In the flooded nose of an underwater vehicle a small camera looks straight down and has to stay dry at 300 m (3.0 MPa). Its housing hangs under a shelf with four M5 threads at 65 mm radius and a 60 mm hole on the axis. It goes in from below through a 150 mm opening, and may reach 100 mm down from the shelf.

The camera has a 68 mm foot with two M3 screws at ±30.5 mm. It reaches 41 mm down from its seat, and its plug needs room behind it for a turn of lead. A glass window, 90 x 25 mm, closes the bottom. A ring 110 mm across holds it by six M4 screws at 50 mm radius and takes 10 mm of the glass. An M12 x 1.5 connector enters from above. Six a year.

Everything but the screws is concentric, so the housing is turned from 6061 bar as one cup. The roof is solid and the only large seal is at the window.

A 146 mm flange, 10 mm thick, carries the four mounting holes and passes the 150 mm opening with 2 mm all round. Below it the body is 110 mm across, and the whole is 90 mm deep.

The glass sinks 15 mm into a 90.4 mm recess and rests on a ledge round the 70 mm bore. There its stress is about 1.2 x 3.0 x (35 / 25)² = 7 MPa. The O-ring's groove is cut into that ledge, so the sea presses the seal tighter.

The camera's seat lies 32 mm from the top, which leaves 2 mm between lens and glass. Behind it an 18 mm deep, 52 mm wide pocket holds plug and lead. The 14 mm roof gives the connector a full thread.

The model, in OpenSCAD:

```openscad
// Camera housing. Origin on its top face; it looks down.

$fn = 96;
eps = 0.01;

PORT_D = 12;
WELL_GROOVE = [3.6, 2];
CAMERA_D = 110;
CAMERA_LONG = 90;
CAMERA_FLANGE_D = 146;
CAMERA_FLANGE_T = 10;
CAMERA_SCREW_R = 65;
CAMERA_BORE = 70;
CAMERA_SEAT = 32;
CAMERA_POCKET = 52;
CAMERA_FLOOR = 14;
WINDOW_D = 90;
WINDOW_SUNK = 15;
WINDOW_RING_R = 40;
WINDOW_SCREW_R = 50;
CAMERA_SCREWS = [-30.5, 30.5];
PITCH = [[3, 0.5], [4, 0.7], [5, 0.8], [6, 1], [8, 1.25], [10, 1.5], [12, 1.75]];
CLEAR = [[3, 3.4], [4, 4.5], [5, 5.5], [6, 6.6], [8, 9], [10, 11]];

STOP_TAP = 8;
WINDOW_SEAT = WINDOW_SUNK - CAMERA_LONG;

// Revolves a closed profile of [radius, z].
module turn(profile) {
    rotate_extrude($fn = 192) polygon(profile);
}

module groove(start, wide, lip, root) {
    turn([[lip, start - eps], [root, start - eps], [root, start + wide], [lip, start + wide]]);
}

// A hole down from the origin.
module bore(d, deep) {
    translate([0, 0, -deep]) cylinder(d = d, h = deep + eps);
}

// A blind thread, drilled a pitch and a half deeper.
module tapped(d, deep) {
    pitch = lookup(d, PITCH);
    bore(d, deep);
    bore(d - pitch, deep + 1.5 * pitch);
}

// Places round the housing's axis; the angles run from +y.
module spaced(r, count, start = 0) {
    for (k = [0 : count - 1])
        rotate([0, 0, start + 360 * k / count]) translate([0, r, 0]) children();
}

difference() {
    turn([
        [0, 0],
        [CAMERA_FLANGE_D / 2, 0],
        [CAMERA_FLANGE_D / 2, -CAMERA_FLANGE_T],
        [CAMERA_D / 2, -CAMERA_FLANGE_T],
        [CAMERA_D / 2, -CAMERA_LONG],
        [WINDOW_D / 2 + 0.2, -CAMERA_LONG],
        [WINDOW_D / 2 + 0.2, WINDOW_SEAT],
        [CAMERA_BORE / 2, WINDOW_SEAT],
        [CAMERA_BORE / 2, -CAMERA_SEAT],
        [CAMERA_POCKET / 2, -CAMERA_SEAT],
        [CAMERA_POCKET / 2, -CAMERA_FLOOR],
        [0, -CAMERA_FLOOR]
    ]);
    groove(WINDOW_SEAT, WELL_GROOVE[1], WINDOW_RING_R - WELL_GROOVE[0] / 2, WINDOW_RING_R + WELL_GROOVE[0] / 2);
    bore(PORT_D, CAMERA_FLOOR + eps);
    spaced(CAMERA_SCREW_R, 4, 45)
        bore(lookup(5, CLEAR), CAMERA_FLANGE_T + eps);
    spaced(WINDOW_SCREW_R, 6)
        translate([0, 0, -CAMERA_LONG]) rotate([180, 0, 0]) tapped(4, STOP_TAP + 1.5);
    for (x = CAMERA_SCREWS)
        translate([x, 0, -CAMERA_SEAT]) rotate([180, 0, 0]) tapped(3, STOP_TAP);
}
```
